Lower half of a benchtop titrator's console, under a shell and ahead of a steel rear panel. Origin on the bench, on the centre line; y to the rear; mm.

- Shell's lower edge: 205 wide in front, 200 behind, y 2.5 to 294. It lies at z 68.5 from y 7.5 to 56, then sweeps up to z 112.5 from y 156; ahead of y 7.5 it falls at 33 degrees. Inside, the edge is rebated to 1.3 mm thick for the first 2 mm up.
- Shell's screw bosses, reached from below: (±24, 14) at z 64, (±84, 264) at z 112; screws 3.5 × 13.
- Chassis: underside z 13, holes at (±64, 72) and (±64, 245) for screws 3.5 × 9.5 through 1.5 mm steel; its rear panel is 144 wide.
- Pump motor: 42 square at (50.5, 206), down to z 11.5.
- USB plugs, on the right: y 111 to 129, z 21 to 32.
- A 25 W supply at (-42, 118) needs air; pump leaks need a way out.
- Four feet, 12 across, 3 high.
- Console up to 4 kg; IEC 61010-1; wiped with ethanol.
- 1,500 a year.

The tub carries the chassis, meets the shell and keeps spills out of a mains-powered case. It is injection moulded in flame-retardant PC-ABS V0 with 3 mm walls. The sides widen upward from 195 mm at the floor, so it leaves the mould, all but the USB opening: that is closed all round in a side wall, and needs a slide.

- A lip 2.5 mm high stands inside the shell's edge. Liquid running down the case would have to climb it.
- The floor's upper face is at z 6, which leaves 5.5 mm under the motor. Four bosses lift the chassis to z 13.
- Eight slots, 40 × 3 mm, let air in below the supply. One more under the pump drains leaks.
- The rear screws sit in deep wells that rise almost to the seam, so 13 mm screws reach the shell from below.
- The rear opening gives the panel 0.2 mm on each side at its foot.
- Rings 2 mm deep keep the feet from sliding off; the feet stand 1 mm beyond them.

The model, in build123d:

```python
"""Tub."""

from functools import cache
from math import radians, tan
from build123d import *

DRAFT = 0.6
WALL = 3
SIDES = (-1, 1)
PILOT = {2.2: 1.75, 3.5: 2.8}  # holes for thread-forming screws
CASE_HALF, BASE_HALF, CORNER, SHELL_DRAFT = 102.5, 97.5, 6, 3
FRONT_Y, BOW, REAR_Y, BASE_REAR_Y = 7.5, 5, 296, 291
FLOOR_Z = 3
SEAM_LOW = 68
SEAM_HIGH = 112
LAP = 2.5
SEAM_BEND = [(56, SEAM_LOW), (100, SEAM_LOW), (90, SEAM_HIGH), (156, SEAM_HIGH)]
BASE_FRONT_Y, THROAT, CHIN_Z, CHIN_LEAN, CHIN_BOW = 48, (44, 49), 54.5, 26, 6.5
SLOPE = 33
FEET = [(s * 87, y) for s in SIDES for y in (57, 282)]
CASE_SCREWS = [(s * x, y, z) for s in SIDES for x, y, z in ((24, 14, 64), (84, 264, SEAM_HIGH))]
WELL_D, WELL_FLOOR = 7.5, 3
CHASSIS_HALF = 72
CHASSIS_Y = (66, 290)
CHASSIS_Z = 13
CHASSIS_SCREWS = [(s * 64, y) for s in SIDES for y in (72, 245)]
SUPPLY_AT = (-42, 118)
BOARD_Z = CHASSIS_Z + 8
USB_Y = 120
DRAIN_AT = (44, 196)


def slope(degrees):
    return tan(radians(degrees))


def facing_rear(y):
    """A plane across Y whose sketches read (x, z); a negative extrusion runs to the rear."""
    return Plane.XZ.offset(-y)


def pin(d, tip, root, draft=DRAFT):
    """A boss or a cored hole: d across at its tip, widening toward its root."""
    way = Vector(root) - Vector(tip)
    plane = Plane(tip, z_dir=way)
    if not draft:
        return Solid.make_cylinder(d / 2, way.length, plane)
    return Solid.make_cone(d / 2, d / 2 + way.length * slope(draft), way.length, plane)


def post(d, at, tip, root, draft=DRAFT):
    return pin(d, (*at, tip), (*at, root), draft)


def cored(d, at, floor, mouth, along=post):
    """A drafted hole that is d across half way down."""
    return along(d - abs(mouth - floor) * slope(DRAFT), at, floor, mouth)


def block(x, y, z):
    """A box between pairs of coordinates."""
    return Solid.make_box(*(abs(b - a) for a, b in (x, y, z)), Plane((min(x), min(y), min(z))))


def outline(points):
    """A face inside (u, v) corners; a third number rounds that corner."""
    with BuildSketch() as face:
        Polygon(*[p[:2] for p in points], align=None)
        for u, v, radius in (p for p in points if len(p) > 2):
            fillet(face.vertices().sort_by_distance((u, v, 0))[0], radius)
    shape = face.face()
    return shape if shape.normal_at().Z > 0 else -shape


def across(face, plane=Plane.YZ, reach=300):
    """A side view drawn out both ways."""
    with BuildPart() as prism:
        with BuildSketch(plane):
            add(face)
        extrude(amount=reach, both=True)
    return prism.part


def shell_in(z):
    return (z - SEAM_LOW) * slope(SHELL_DRAFT)


def plan(z, flank, front, rear, bow, inset):
    """The case's outline at height z; flank(height of the seam) is its half width."""
    bend = Edge.make_bezier(*SEAM_BEND)
    side = [(flank(p.Y) - inset, p.X) for p in (bend @ (k / 6) for k in range(7))]
    fore, aft = side[0][0], side[-1][0]
    with BuildSketch(Plane.XY.offset(z)) as section:
        with BuildLine():
            ThreePointArc((-fore, front), (0, front - bow), (fore, front))
            Line((-aft, rear), (aft, rear))
            for s in SIDES:
                if fore == aft and z != FLOOR_Z + inset:
                    Line((s * fore, front), (s * aft, rear))
                    continue
                Line((s * fore, front), (s * fore, side[0][1]))
                Spline([(s * x, y) for x, y in side], tangents=[(0, 1), (0, 1)])
                Line((s * aft, side[-1][1]), (s * aft, rear))
        make_face()
        ends = section.vertices().group_by(Axis.Y)
        fillet(ends[0] + ends[-1], CORNER - inset)
    return section.sketch


@cache
def under_seam(rise):
    """All that lies below the seam, which sweeps down from rear to front."""
    nose = FRONT_Y - 60, SEAM_LOW + rise - 60 * slope(SLOPE)
    with BuildSketch() as side:
        with BuildLine():
            bend = Bezier(*[(y, z + rise) for y, z in SEAM_BEND])
            Polyline(bend @ 1, (400, SEAM_HIGH + rise), (400, -80), (nose[0], -80), nose, (FRONT_Y, SEAM_LOW + rise), bend @ 0)
        make_face()
    return across(side.sketch)


def seam_prism(inset):
    rear = REAR_Y - shell_in(SEAM_HIGH)
    with BuildPart() as prism:
        add(plan(CHIN_Z, lambda seam: CASE_HALF - shell_in(seam), FRONT_Y + inset, rear - inset, BOW, inset))
        extrude(amount=SEAM_HIGH, dir=(0, 0, 1))
    return prism.part


@cache
def tub_body(inset):
    def chin(z):
        return z, FRONT_Y + (SEAM_LOW - z) * slope(CHIN_LEAN) + inset * 1.1, CHIN_BOW

    rows = [(FLOOR_Z + inset, BASE_FRONT_Y + inset, BOW), (THROAT[1] + inset, THROAT[0] + inset, BOW), chin(CHIN_Z + inset), chin(SEAM_HIGH + 6)]
    with BuildPart() as body:
        for z, front, bow in rows:
            rise = z - FLOOR_Z
            rear = BASE_REAR_Y + (REAR_Y - shell_in(SEAM_HIGH) - BASE_REAR_Y) * rise / (SEAM_HIGH - FLOOR_Z)
            add(plan(z, lambda seam: BASE_HALF + (CASE_HALF - shell_in(seam) - BASE_HALF) * rise / (seam - FLOOR_Z), front, rear - inset, bow, inset))
        loft(ruled=True)
        fillet(body.edges().group_by(Axis.Z)[0], 4 - inset)
    return body.part


def case_wells(grow):
    """The wells through which the case screws go in from below."""
    return [post(WELL_D + 2 * grow, (x, y), z - WELL_FLOOR + grow, FLOOR_Z + grow / 2 if y > THROAT[0] else CHIN_Z - 2 + grow) for x, y, z in CASE_SCREWS]


def rear_opening():
    """The chassis' rear panel fills it."""
    low, top = CHASSIS_Z - 0.3, SEAM_HIGH + 10
    corners = [(s * (CHASSIS_HALF + 0.2 + (z - low) * slope(0.5)), z) for s, z in ((-1, low), (1, low), (1, top), (-1, top))]
    return across(outline(corners), facing_rear(CHASSIS_Y[1] + 30), 40)


USB_OPENING = block((BASE_HALF - 6, BASE_HALF + 60), (USB_Y - 9, USB_Y + 9), (BOARD_Z, BOARD_Z + 11))


@cache
def make_tub():
    with BuildPart() as tub:
        add(tub_body(0))
        add(tub_body(WALL), mode=Mode.SUBTRACT)
        add(under_seam(0), mode=Mode.INTERSECT)
        add(((seam_prism(1.5) - seam_prism(WALL - 0.4)) & under_seam(LAP)) - under_seam(-1))  # lap
        add([post(WELL_D + 4, (x, y), z, FLOOR_Z + 1) & tub_body(1) for x, y, z in CASE_SCREWS])
        add([post(7.5, at, CHASSIS_Z, FLOOR_Z + 1) for at in CHASSIS_SCREWS])
        add([post(15, at, 1, FLOOR_Z + 1) for at in FEET])
        add(post(6, (0, REAR_Y / 2), 1, FLOOR_Z + 1))  # gate pad
        with BuildSketch(Plane.XY.offset(FLOOR_Z)):
            with Locations((SUPPLY_AT[0], 110)), GridLocations(8, 0, 8, 1):
                SlotOverall(40, 3, rotation=90)  # air inlet
            with Locations(DRAIN_AT):
                SlotOverall(40, 3, rotation=90)  # drain
        extrude(amount=WALL, mode=Mode.SUBTRACT)
        add([post(12.4, at, FLOOR_Z, 0) for at in FEET], mode=Mode.SUBTRACT)
        add(case_wells(0), mode=Mode.SUBTRACT)
        add([post(3.9, (x, y), z + 1, z - 5, 0) for x, y, z in CASE_SCREWS], mode=Mode.SUBTRACT)
        add([cored(PILOT[3.5], at, CHASSIS_Z - 8.7, CHASSIS_Z) for at in CHASSIS_SCREWS], mode=Mode.SUBTRACT)
        add(rear_opening(), mode=Mode.SUBTRACT)
        add(USB_OPENING, mode=Mode.SUBTRACT)
    return tub.part


result = make_tub()
```
